A plate gripper hangs from this part and turns with it, without end, under a robot's forearm; the drive gives 0.4 Nm × 40/16 = 1.0 Nm, and gripper and plate tilt it with up to about 1 Nm. Taking the top of the upper of two 6803 bearings as z = 0 (17 mm bore, inner rings 19.9 mm outside, the lower one starting at −11), a pulley and its loose flange fill 0 to 9.3, with a 17.03 mm bore that has a flat 7.52 mm from the axis above z = 4.4, and an M17 × 1 locknut follows to 14.3; a slip-ring capsule, 12.5 mm across and 19 mm long, ends at 14.5 with its wires leading down, under a fork at z = 15. The gripper's carrier plate lies from −17 to −13 with a 19.6 mm hole and four M3 screws from above on a 28 mm circle, reaching −21, and the gripper's lid leaves a 40 mm opening round the axis and tilts by 1 degree; 200 a year, 4 to 40 °C.

The slip ring decides this shaft. A 12.5 mm capsule inside a 17 mm bearing leaves little wall: 1.5 mm in the 15.6 mm groove below the thread, and 1.2 mm where the flat crosses it. The locknut pulls on that section, and each kilonewton of clamping gives 1000/66 = 15 MPa. I choose 303 stainless for it, turned and passivated.

The carrier plate rests on a flange at the lower end, so the gripper's weight presses on metal and does not hang on the plate's four screws. The flange is 36 mm across, which leaves 2 mm all round in the lid's opening for tilting. It is 4 mm thick and threaded right through for the M3 screws.

Above it a 19.5 mm shoulder centres the plate and ends at −11, where it meets only the bearing's inner ring. The 12.6 mm bore stops at −4.5, and the capsule sits on the step to a 10 mm bore for its wires. A flat 7.5 mm from the axis drives the pulley.

CAD program (build123d, mm):

```python
"""Wrist shaft."""

from collections import namedtuple
from math import cos, degrees, radians, sin
from build123d import *

BASE_TURN = -40
SEAT_Z = 17.5
GEAR_Z = 20
MODULE, GEAR_TEETH, PINION_TEETH = 1.5, 168, 18
LASH = degrees(0.1 / (PINION_TEETH / 2))  # angle between the two halves of a split pinion in the robot's base drive
DECK_Z = 30.5
PLINTH = 44
NEST_FLOOR = 50
GROOVE_TURN = 124
SPINE_BACK = 150
SPINE_TOP = 772
SPINE_X = 40
BAY_BACK = 126
STRIP_X = 41.5
BAND_Z = 776
STRIP_L = BAND_Z - PLINTH - 0.5
STRIP_Z = PLINTH + STRIP_L / 2
LIGHT_Z = BAND_Z + 1
RAIL_Y = 101.5
RAIL_Z = 77
BLOCK_Y = 77.5
RAISED = 342.5
BLOCK_Z = RAIL_Z + RAISED
BELT_Y = 106
DRIVE_Z = 65
IDLER_Z = 752
CLAMP_Y = BLOCK_Y + 2
STOP_Y = 88
STOP_Z = RAIL_Z - 8
CHAIN_X = -24.5
CHAIN_R = 18
CHAIN_H = 10
CHAIN_PITCH = 16
CHAIN_Y, CHAIN_Z = BAY_BACK - 2 * CHAIN_R - CHAIN_H, BLOCK_Z - CHAIN_PITCH
LINK, ELBOW_TURN, WRIST_TURN, ARM_Z, FORE_Z = 217, 25, -46, 458, 400
ROOT = 286
ARM_H = 28
ARM_FLOOR = 5
ARM_LID = 2
WRIST_SEAT = 11
FORE_H = 27
FORE_FLOOR = 3
LEDGE = 10
PILLAR = 15
ELBOW_CENTRES = 266.4
WRIST_CENTRES = 160.1
WRIST_FLAT = 7.5
WRIST_NUT_Z = 9.3
WRIST_MOTOR_Y = WRIST_CENTRES - LINK
FORK_HOLES = (34, 41)
GRIP_DROP, GRIP_SEAM, CHASSIS_Z, CHASSIS_TOP, PLATE_Z, PLATE_TOP = 61, 32, 16, 19, 44, 48
KNOBS = [(-31, -42), (31, -42)]
KNOB_H = 2.6
LOBE_TOP = 50
PIVOT_Y = 31
PIVOT_Z = PLATE_Z + 1.5
KNOB_RISE = (0.3, 0)
RACK_Y = -63
RACK_Z = 3
RACK_H = 5
RACK_END = 52.5
SLIDE_Y = 14.5
SLIDE_X = -4.5
FINGER_T = 5
SPRING_X = (-36.5, 23.5)
SPRING_Y = 29.5
POST_T = 6
ROD_L = 2 * (POST_T - SPRING_X[0])
UP, DOWN, AHEAD, BEHIND, LEFT, RIGHT = Rot(0, 0, 0), Rot(180, 0, 0), Rot(90, 0, 0), Rot(-90, 0, 0), Rot(0, -90, 0), Rot(0, 90, 0)
BASE, TOWER, LIFT = Rot(Z=BASE_TURN), Pos(0, 0, 0), Pos(0, 0, BLOCK_Z)
ARM, FORE = Pos(0, -LINK, ARM_Z), Pos(0, -LINK, FORE_Z) * Rot(Z=ELBOW_TURN)
NOSE = FORE * Pos(0, -LINK)
WRIST = NOSE * Rot(Z=WRIST_TURN)
HUB, GRIP = WRIST * Rot(Z=45), WRIST * Pos(Z=-GRIP_DROP)
JAWS = [GRIP * Pos(0, RACK_Y) * Rot(Z=turn) for turn in (0, 180)]
MESH = BASE_TURN + 73 * 360 / GEAR_TEETH
BASE_DRIVE = Rot(Z=MESH) * Pos(MODULE * (GEAR_TEETH + PINION_TEETH) / 2, 0, PLINTH) * Rot(Z=-MESH) * DOWN
BASE_ROTOR = BASE_DRIVE * Rot(Z=-MESH - 180 / PINION_TEETH - LASH / 2)
LIFT_DRIVE = Pos(SPINE_X, BELT_Y, DRIVE_Z) * LEFT
ELBOW_DRIVE = ARM * Pos(0, ELBOW_CENTRES)
GRIP_DRIVE = JAWS[0] * Pos(Z=CHASSIS_TOP) * DOWN
CONTROLLER = Plane((-SPINE_X - 6, 120, 320), x_dir=(0, -1, 0), z_dir=(-1, 0, 0)).location
CHAIN_FIXED = Pos(CHAIN_X, BAY_BACK, CHAIN_Z) * AHEAD


def polar(r, angle):
    return r * cos(radians(angle)), r * sin(radians(angle))


def grid(way, xs, ys, zs):
    return [Pos(x, y, z) * way for x in xs for y in ys for z in zs]


def circle(way, d, count, z, start=0, y=0):
    return [Pos(0, y) * Pos(*polar(d / 2, start + 360 * k / count), z) * way for k in range(count)]


CLIPS = [*grid(LEFT * Rot(Z=90), [-SPINE_X], [92], (90, 160)), Pos(-SPINE_X, 120, 180) * LEFT * Rot(Z=90), *grid(RIGHT * Rot(Z=90), [SPINE_X], [120], (270, 390))]
LIGHT_CLIPS = grid(LEFT * Rot(Z=90), [-SPINE_X], [95], (480, 600, 720))
SIDE_CLIP, LID_CLIPS = Pos(32, 247.5, 12) * RIGHT * Rot(Z=90), grid(UP, [0], (170, 76), [ARM_H + ARM_LID])
Screw = namedtuple("Screw", "kind d length frame places")
CAP, BUTTON, SUNK, GRUB = "ISO4762", "ISO7380", "ISO10642", "ISO4026"
PITCH = {2: 0.4, 2.5: 0.45, 3: 0.5, 4: 0.7, 5: 0.8, 6: 1}
FLANGE = grid(DOWN, (-16.5, 16.5), (-16.5, 16.5), [-5])
CONTROLLER_HOLES = grid(UP, (-22, 22), (-65, 65), [1.6])
SCREWS = {
    "Bearing screw": Screw(CAP, 5, 20, BASE, circle(UP, 105, 8, SEAT_Z + 9.6, 22.5)),
    "Gear screw": Screw(CAP, 4, 12, BASE, circle(UP, 231, 6, GEAR_Z + 3.6, 15)),
    "Post screw": Screw(CAP, 4, 12, BASE, [Pos(Z=5) * DOWN]),
    "Nest screw": Screw(SUNK, 4, 20, BASE, [Pos(Z=NEST_FLOOR)]),
    "Deck screw": Screw(CAP, 5, 20, TOWER, circle(UP, 65, 8, PLINTH - 5.5, GROOVE_TURN + 22.5)),
    "Spine screw": Screw(CAP, 5, 20, TOWER, grid(DOWN, (-34, 0, 34), [145], [DECK_Z + 5.5]) + [Pos(0, 107.5, DECK_Z + 5.5) * DOWN]),
    "Stop screw": Screw(CAP, 4, 16, TOWER, [Pos(3, STOP_Y, DECK_Z + 5.5) * DOWN]),
    "Bumper screw": Screw(CAP, 6, 16, TOWER, [Pos(-9, STOP_Y, STOP_Z) * LEFT]),
    "Rail screw": Screw(CAP, 3, 14, TOWER, grid(AHEAD, [0], [RAIL_Y - 8], range(RAIL_Z + 17, SPINE_TOP, 60))),
    "Base servo screw": Screw(CAP, 3, 12, TOWER, [BASE_DRIVE * p for p in FLANGE]),
    "Lift servo screw": Screw(CAP, 3, 10, TOWER, [LIFT_DRIVE * p for p in FLANGE]),
    "Idler screw": Screw(CAP, 5, 12, TOWER, [Pos(SPINE_X + 1, BELT_Y, IDLER_Z) * RIGHT]),
    "Controller screw": Screw(CAP, 3, 12, TOWER, [CONTROLLER * p for p in CONTROLLER_HOLES]),
    "Tower clip screw": Screw(BUTTON, 3, 6, TOWER, [p * Pos(Z=1.5) for p in CLIPS + LIGHT_CLIPS]),
    "Head screw": Screw(BUTTON, 4, 12, TOWER, grid(UP, (-34, 0, 34), [145], [BAND_Z]) + [Pos(0, 107.5, BAND_Z)]),
    "Strip screw": Screw(BUTTON, 2.5, 6, TOWER, [Pos(Z=STRIP_Z) * Rot(Y=a) * p for a in (0, 180) for p in grid(RIGHT, [STRIP_X], [82.7], range(-310, 300, 200))]),
    "Chain screw": Screw(SUNK, 3, 8, TOWER, [CHAIN_FIXED * p for p in grid(UP, [0], (9.5, 18.5), [2.5])]),
    "Light screw": Screw(CAP, 3, 6, TOWER, grid(UP, (-55, 28), [108], [LIGHT_Z + 1.6])),
    "Cover screw": Screw(BUTTON, 4, 12, TOWER, grid(BEHIND, (-14, 14), [SPINE_BACK + 3.8], range(95, SPINE_TOP, 210))),
    "Cap screw": Screw(CAP, 3, 10, TOWER, grid(DOWN, (-50, 45), [132], [SPINE_TOP])),
    "Block screw": Screw(CAP, 4, 8, LIFT, grid(AHEAD, (-13, 13), [BLOCK_Y - 3.5], (15.5, 41.5))),
    "Clamp screw": Screw(CAP, 3, 20, LIFT, grid(AHEAD, [30.5], [CLAMP_Y], (9.5, 18.5))),
    "Carriage chain screw": Screw(CAP, 3, 8, LIFT, grid(AHEAD, [CHAIN_X + 3.5], [CHAIN_Y - 8], (9.5, 18.5))),
    "Arm screw": Screw(CAP, 4, 12, ARM, grid(AHEAD, (-19, 19), [ROOT - 5], (9.5, 19))),
    "Elbow collar screw": Screw(BUTTON, 4, 12, ARM, circle(UP, 48, 4, ARM_FLOOR, 45)),
    "Elbow servo screw": Screw(CAP, 3, 10, ARM, circle(UP, 28, 4, ARM_FLOOR, 45, ELBOW_CENTRES)),
    "Elbow fork screw": Screw(BUTTON, 3, 6, ARM, grid(UP, [0], FORK_HOLES, [ARM_H + 1.5])),
    "Arm lid screw": Screw(BUTTON, 3, 8, ARM, grid(UP, (-29, 29), range(52, ROOT, 45), [ARM_H + ARM_LID]) + [p * Pos(Z=1.5) for p in LID_CLIPS]),
    "Arm clip screw": Screw(BUTTON, 3, 6, ARM, [SIDE_CLIP * Pos(Z=1.5)]),
    "Arm cover screw": Screw(CAP, 3, 14, ARM, grid(DOWN, (-20, 20), [225], [-3]) + [Pos(0, 100, -3) * DOWN]),
    "Elbow shaft screw": Screw(CAP, 4, 20, FORE, circle(DOWN, 38, 4, FORE_H - 15.5, 45)),
    "Wrist collar screw": Screw(SUNK, 3, 8, FORE, circle(UP, 33.5, 4, FORE_FLOOR, 45, -LINK)),
    "Wrist servo screw": Screw(CAP, 3, 8, FORE, grid(DOWN, (-19.5, 19.5), [WRIST_MOTOR_Y], [LEDGE - 4])),
    "Wrist fork screw": Screw(BUTTON, 3, 6, FORE, [Pos(0, FORK_HOLES[1] - LINK, PILLAR + 1.5)]),
    "Forearm lid screw": Screw(SUNK, 3, 16, FORE, [Pos(0, FORK_HOLES[0] - LINK, PILLAR + 10.5)]),
    "Forearm board screw": Screw(BUTTON, 3, 6, FORE, grid(UP, [0], (-88, -160), [PILLAR + 1.6])),
    "Forearm cover screw": Screw(CAP, 3, 20, FORE, grid(DOWN, (-20, 20), [-110], [LEDGE - 5])),
    "Wrist plate screw": Screw(SUNK, 3, 8, GRIP, circle(UP, 28, 4, PLATE_TOP, 45)),
    "Pivot screw": Screw(BUTTON, 4, 12, GRIP, [Pos(0, PIVOT_Y, PIVOT_Z + 2.5)]),
    "Pivot post screw": Screw(BUTTON, 4, 8, GRIP, [Pos(0, PIVOT_Y, CHASSIS_Z) * DOWN]),
    "Knob screw": Screw(SUNK, 2.5, 8, GRIP, [Pos(*p, LOBE_TOP + KNOB_H + rise) for p, rise in zip(KNOBS, KNOB_RISE)]),
    "Actuator screw": Screw(CAP, 2, 5, GRIP, [Pos(x, y + dy, CHASSIS_TOP + 2.5) for x, y in KNOBS for dy in (-10.5, 10.5)]),
    "Grip motor screw": Screw(CAP, 2, 5, GRIP, grid(UP, [0], (RACK_Y - 9, RACK_Y + 9), [CHASSIS_TOP + 2])),
    "Camera screw": Screw(CAP, 2, 5, GRIP, grid(UP, (-16, 16), [-83], [CHASSIS_TOP + 2])),
    "Gripper board screw": Screw(CAP, 3, 8, GRIP, [Pos(0, 19, CHASSIS_TOP + 4.6)]),
    "Gripper lid screw": Screw(CAP, 2.5, 16, GRIP, grid(UP, (-17, 17), [-43], [GRIP_SEAM])),
    "Rod post screw": Screw(CAP, 2.5, 10, GRIP, grid(DOWN, ((POST_T - ROD_L) / 2, (ROD_L - POST_T) / 2), [RACK_Y + SPRING_Y - 8], [CHASSIS_Z - 7.5])),
    "Slide screw": Screw(CAP, 2, 5, GRIP, grid(DOWN, range(-30, 31, 15), (RACK_Y - SLIDE_Y, RACK_Y + SLIDE_Y), [CHASSIS_Z - 2.3])),
    "Rack screw": Screw(CAP, 2, 5, JAWS[0], [Rot(Z=a) * p for a in (0, 180) for p in grid(DOWN, (SLIDE_X - 6.5, SLIDE_X + 6.5), (-SLIDE_Y - 6, -SLIDE_Y + 6), [RACK_Z + 2.2])]),
    "Finger screw": Screw(CAP, 2.5, 10, JAWS[0], [Rot(Z=a) * p for a in (0, 180) for p in grid(RIGHT, [RACK_END + FINGER_T], (-7, 7), [RACK_Z + RACK_H / 2])]),
    "Shell screw": Screw(CAP, 3, 10, GRIP, grid(DOWN, (-31, 31), [-19], [CHASSIS_Z - 2.5]) + [Pos(10, 28, CHASSIS_Z - 2.5) * DOWN]),
    "Base pinion screw": Screw(GRUB, 4, 5, BASE_ROTOR, [Pos(8.5, 0, 9.5) * RIGHT]),
    "Lift pulley screw": Screw(GRUB, 4, 5, LIFT_DRIVE, [Pos(8.5, 0, 9) * RIGHT]),
    "Elbow pinion screw": Screw(GRUB, 3, 4, ELBOW_DRIVE, [Pos(6, 0, 6.4) * RIGHT]),
    "Grip pinion screw": Screw(GRUB, 2, 3, GRIP_DRIVE, [Pos(4, 0, 8) * RIGHT]),
}
CUT = Mode.SUBTRACT
ON = (Align.CENTER, Align.CENTER, Align.MIN)


def prism(points, z0, z1, mode=Mode.ADD, plane=Plane.XY):
    """An extruded polygon; a third number rounds that corner."""
    with BuildSketch(plane.offset(z0), mode=Mode.PRIVATE) as section:
        outline(points)
    extrude(section.sketch, z1 - z0, dir=plane.z_dir, mode=mode)


def outline(points):
    shape = Polygon(*[p[:2] for p in points], align=None)
    for x, y, r in (p for p in points if len(p) > 2 and p[2]):
        shape = fillet(shape.vertices().sort_by_distance((x, y))[0], r)


def block(x0, x1, y0, y1, z0, z1, mode=Mode.ADD, r=0, plane=Plane.XY):
    prism([(x0, y0, r), (x1, y0, r), (x1, y1, r), (x0, y1, r)], z0, z1, mode, plane)


def disc(d, z0, z1, mode=Mode.ADD, at=((0, 0),)):
    with Locations(*at), Locations((0, 0, z0)):
        Cylinder(d / 2, z1 - z0, align=ON, mode=mode)


def turned(profile):
    """A revolved outline of (diameter, height)."""
    with BuildSketch(Plane.XZ, mode=Mode.PRIVATE) as section:
        Polygon(*[(d / 2, z) for d, z in profile], align=None)
    revolve(section.sketch, Axis.Z)


def seats(name, frame=None):
    """Where these screws stand, seen from another frame than their own if one is given."""
    screw = SCREWS[name]
    return [frame.inverse() * screw.frame * p for p in screw.places] if frame else screw.places


def blind(d, depth, core, more, places):
    """A tapped or reamed hole over its deeper drilled core."""
    disc(d, -depth, 0, CUT, places)
    disc(core, -depth - more, 0, CUT, places)
    with Locations(*places), Locations(Pos(Z=-depth - more) * DOWN):
        Cone(core / 2, 0, 0.3 * core, align=ON, mode=CUT)


def tap(*names, frame=None, more=0):
    """Threads that go two pitches past the screw's tip, drilled two more."""
    for name in names:
        _, d, length, *_ = SCREWS[name]
        blind(d, length + more + 2 * PITCH[d], d - PITCH[d], 2 * PITCH[d], seats(name, frame))


WRIST_SHAFT = [(10, -21), (36, -21), (36, -17), (19.5, -17), (19.5, -WRIST_SEAT), (17, -WRIST_SEAT), (17, 13.8), (15.6, 14.5), (12.6, 14.5), (12.6, -4.5), (10, -4.5)]
WRIST_RELIEF = (15.6, WRIST_NUT_Z - 1.5, WRIST_NUT_Z)


def groove(d, z0, z1):
    with BuildSketch(Plane.XY.offset(z0), mode=Mode.PRIVATE) as ring:
        Circle(d / 2 + 3)
        Circle(d / 2, mode=CUT)
    extrude(ring.sketch, z1 - z0, mode=CUT)


with BuildPart() as shaft:
    turned(WRIST_SHAFT)
    groove(*WRIST_RELIEF)
    block(WRIST_FLAT, 10, -6, 6, 3, 15, CUT)
    tap("Wrist plate screw", frame=HUB)

result = shaft.part
```
